Inside a wheel hub, three planet gears need a carrier that stands still and also clamps the wheel bearings. Take the faces of the bearing's inner rings, 100 to 120 mm in diameter, as datum. The fixed spindle ends 1 mm below them, with a face of 50 to 100 mm diameter. A 38 mm sun gear passes through the middle. The planets, 108 mm across, turn 69 mm from the axis and begin 24 mm above the datum. Their pins have shanks of 24 mm diameter and 22 mm length. Each pin takes up to 16.5 kN sideways, 43 mm above the datum, and together they twist the carrier with 3.4 kN·m. The hub turns round it with a 192 mm bore, whose floor lies 2 mm below the datum, in oil. 20 a year.

The pins stick out of one side only, so their seats carry force and tilt together. With 16.5 kN acting 19.5 mm above the face, the edge pressure in a 22 mm deep seat reaches roughly 290 MPa. That is too near the yield of plain structural steel, so the carrier is 42CrMo4.

It is a turned disc, 184 mm across and 23.5 mm thick, which clears the hub by 4 mm round its edge and by 2 mm underneath, and the planets by 0.5. A 42 mm bore passes the sun.

Six M12 screws and three 12 mm dowels sit on a 75 mm circle, midway across the spindle's face. The screws pull the disc onto the bearing rings across the 1 mm gap. The dowels can take all the twist: 3.4 / 3 / 0.0375 = 30 kN each, or 268 MPa in shear. As the planets turn right above the screws, the screw heads lie in 13 mm deep counterbores. The dowel holes are blind but for a 5 mm hole, so no dowel can wander into the gears.

CAD program (build123d, mm):

```python
"""Planet carrier. Stands still on the spindle's end, and clamps the wheel bearings.
The datum, the bearing rings' face, lies at z = SPINDLE_END = 222; the spindle's own face lies at 221."""

import math
from build123d import *

CLEAR = {3: 3.4, 4: 4.5, 5: 5.5, 6: 6.6, 8: 9, 10: 11, 12: 13.5, 16: 17.5, 20: 22}
CARRIER_PCD = 75
SPINDLE_END = 222
HUB_FACE = 245
MODULE = 2
SUN_TEETH = 17
PLANET_TEETH = 52
PLANET_R = MODULE * (SUN_TEETH + PLANET_TEETH) / 2
DOWEL = 12
CARRIER_COUNTERBORE = (19, 13)
X = Vector(1, 0, 0)
Z = Vector(0, 0, 1)
LOW, HIGH = (Align.CENTER, Align.CENTER, Align.MIN), (Align.CENTER, Align.CENTER, Align.MAX)


def sin(degrees):
    return math.sin(math.radians(degrees))


def cos(degrees):
    return math.cos(math.radians(degrees))


def tan(degrees):
    return math.tan(math.radians(degrees))


def polar(r, angles):
    return [(r * cos(a), r * sin(a)) for a in angles]


def bolt_circle(pcd, count, first=0):
    return polar(pcd / 2, [first + 360 * k / count for k in range(count)])


def level(z, up=1):
    """The plane at height z, facing up or down, with x and y unchanged when it faces up."""
    return Plane((0, 0, z), x_dir=X, z_dir=Z * up)


def spot(plane, u, v, w=0):
    return plane.from_local_coords((u, v, w))


def filleted(points, radii, closed):
    """The edges of a polyline whose corners are rounded."""
    runs, edges = [], []
    for k, (p, r) in enumerate(zip(points, radii)):
        if not r or not closed and k in (0, len(points) - 1):
            runs.append((p, None, p))
            continue
        a, b = (points[k - 1] - p).normalized(), (points[(k + 1) % len(points)] - p).normalized()
        half = a.get_angle(b) / 2
        runs.append((p + a * (r / tan(half)), p + (a + b).normalized() * (r / sin(half) - r), p + b * (r / tan(half))))
    for k, (start, middle, end) in enumerate(runs):
        if middle is not None:
            edges.append(Edge.make_three_point_arc(start, middle, end))
        following = runs[(k + 1) % len(runs)][0]
        if (closed or k < len(runs) - 1) and (following - end).length > 1e-6:
            edges.append(Edge.make_line(end, following))
    return edges


def outline(points, plane=Plane.XY):
    """A face through corners (u, v) or (u, v, radius)."""
    return Face(Wire(filleted([spot(plane, *p[:2]) for p in points], [p[2] if len(p) > 2 else 0 for p in points], True)))


def boss(d, h, points=((0, 0),), plane=Plane.XY, mode=Mode.ADD):
    """Cylinders that stand on the plane; with a negative h they hang under it."""
    with Locations(*(plane.location * Pos(*p) for p in points)):
        Cylinder(d / 2, abs(h), align=LOW if h > 0 else HIGH, mode=mode)


def holes(d, depth, points=((0, 0),), plane=Plane.XY):
    """Holes from the plane along its normal; against it with a negative depth."""
    boss(d, depth, points, plane, Mode.SUBTRACT)


def chamfered(profile):
    """(r, z) corners; a third number breaks that corner by so much."""
    out = []
    for k, p in enumerate(profile):
        if len(p) == 2:
            out.append(p)
            continue
        for q in (profile[k - 1], profile[(k + 1) % len(profile)]):
            share = p[2] / math.dist(p[:2], q[:2])
            out.append((p[0] + (q[0] - p[0]) * share, p[1] + (q[1] - p[1]) * share))
    return out


def turned(profile, mode=Mode.ADD):
    revolve(outline(chamfered(profile), Plane.XZ), Axis.Z, mode=mode)


CARRIER_SCREWS, CARRIER_DOWELS = polar(CARRIER_PCD / 2, [a + d for a in (0, 120, 240) for d in (-20, 20)]), bolt_circle(CARRIER_PCD, 3, 60)
PLANETS = bolt_circle(2 * PLANET_R, 3)
CARRIER_TOP = HUB_FACE + 0.5
CARRIER = [(21, SPINDLE_END, 0.5), (92, SPINDLE_END, 0.5), (92, CARRIER_TOP, 0.5), (21, CARRIER_TOP, 0.5)]
PIN_SEAT, CARRIER_DOWEL_DEPTH = 24, 20

with BuildPart() as carrier:
    turned(CARRIER)
    holes(CLEAR[12], 30, CARRIER_SCREWS, level(SPINDLE_END))
    holes(CARRIER_COUNTERBORE[0], -CARRIER_COUNTERBORE[1], CARRIER_SCREWS, level(CARRIER_TOP))
    holes(DOWEL, CARRIER_DOWEL_DEPTH, CARRIER_DOWELS, level(SPINDLE_END))  # blind, so that no dowel walks into the gears
    holes(DOWEL - 0.3, CARRIER_DOWEL_DEPTH + 1, CARRIER_DOWELS, level(SPINDLE_END))
    holes(5, 30, CARRIER_DOWELS, level(SPINDLE_END))
    holes(PIN_SEAT, 30, PLANETS, level(SPINDLE_END))

result = carrier.part
```
